Between a robot vacuum's dust well and its fan stands a plate that leads the air into the impeller and keeps fingers out; 200,000 are needed a year. The datum is the fan's level axis where it meets the plane of the well's upper rear edge. The well's rear wall leans back 0.6° toward its foot and has an opening 23 mm wide. The floor is 19 mm below the axis, and a foam seal lies 19 mm above it. The impeller is 35 mm across, with its blades from 2.4 to 8.4 mm behind the datum and its disc ending at 9.6 mm. Ribs of the housing stand 1.75 mm behind the datum and 50.3 mm apart at the sides. Two low ribs behind the plate, 1.2 mm thick, are centred 14 mm to each side of the axis and rise 4 mm from the floor. About 1 litre a second passes at 200 Pa, and the air leaves to the rear.

The pressure on the plate is under 0.4 N, so it needs no screws. It is an ABS moulding, 50 × 38 mm, that slides down between the well and the ribs. Its front follows the leaning wall: 1.7 mm thick at the top and 1.3 mm at the foot. A 0.7 mm chamfer clears the radius at the wall's root.

The inlet is 17 mm wide. Two bars of 1 mm guard it and leave gaps of 5 mm. The 195 mm² still open passes a litre a second at about 5 m/s.

The plate's back lies 0.7 mm in front of the blades. Two curved walls, 7.9 mm high, start about 1 mm from the impeller's rim and open to more than 5 mm. They collect the air on opposite sides and hold the moulding on the core when the tool opens.

The low ribs decide where the walls start. Seen from behind, the right-hand wall starts 42° below the level of the axis, and its root stays 0.9 mm above the low rib there. With both walls turned 20° further clockwise, that root would land on the rib's inner top corner and stop the plate about 0.5 mm high.

The part in CadQuery (millimetres):

```python
"""Fan plate."""

from math import cos, hypot, radians, sin, tan
import cadquery as cq

DRAFT = 0.6
WALL, THIN = 1.4, 1.2
BLEND = WALL / 2
THIN_BLEND = THIN / 2
PANEL_Z = 47.2
DECK_Z, CEILING_Z = 45.7, 44.3  # deck under lid and panel
FLOOR_Z = 4.8
WELL = (0, 15)
WELL_W = 41.4
GASKET_GAP = PANEL_Z - DECK_Z
WELL_TOP_Z = CEILING_Z - GASKET_GAP
FAN_Z, FAN_PLATE_Y, FAN_PLATE_W, INLET_D = (FLOOR_Z + WELL_TOP_Z) / 2, 38.5, 50, 17
IMPELLER_D = 35
IMPELLER_Y = 46.4


def toward(start, length, angle):
    return start[0] + length * cos(radians(angle)), start[1] + length * sin(radians(angle))


def lean(height, angle=DRAFT):
    return abs(height) * tan(radians(angle))


def is_wall_root(edge):
    center = edge.Center()
    return edge.geomType() != "LINE" and abs(center.z) < 0.001 and hypot(center.x, center.y) > INLET_D / 2


def make_fan_plate():
    """The inlet with its guard, and two guide walls; the axis is z, the back face z = 0."""
    half, well_y = FAN_Z - FLOOR_Z, WELL[1] + WELL_W / 2 + 1.1
    top_t = FAN_PLATE_Y - well_y
    guard = cq.Workplane("XY").rarray(6, 1, 2, 1).rect(1, INLET_D + 1).extrude(-2)
    inlet = cq.Workplane("XY").circle(INLET_D / 2).extrude(-2).cut(guard)

    tongue = IMPELLER_D / 2 + 1.7
    guide = (
        cq.Workplane("XY")
        .moveTo(*toward((0, 0), tongue, -62))
        .threePointArc(toward((0, 0), tongue + 1.5, -25), toward((0, 0), tongue + 4.5, 15))
        .offset2D(1.3 / 2)
        .extrude(IMPELLER_Y - FAN_PLATE_Y, taper=DRAFT)
    )

    plate = (
        cq.Workplane("YZ")
        .polyline([(-half, 0), (half, 0), (half, -top_t), (-half, lean(2 * half) - top_t)])
        .close()
        .extrude(FAN_PLATE_W / 2, both=True)
        .faces("<Y")
        .edges("<Z")
        .chamfer(BLEND)  # clears the root of the dust well
        .cut(inlet)
    )
    for angle in (20, 200):  # at 0 the wall's root would land on a low rib of the floor
        plate = plate.union(guide.rotate((0, 0, 0), (0, 0, 1), angle))
    return plate.edges().filter(is_wall_root).fillet(THIN_BLEND)


result = make_fan_plate()
```
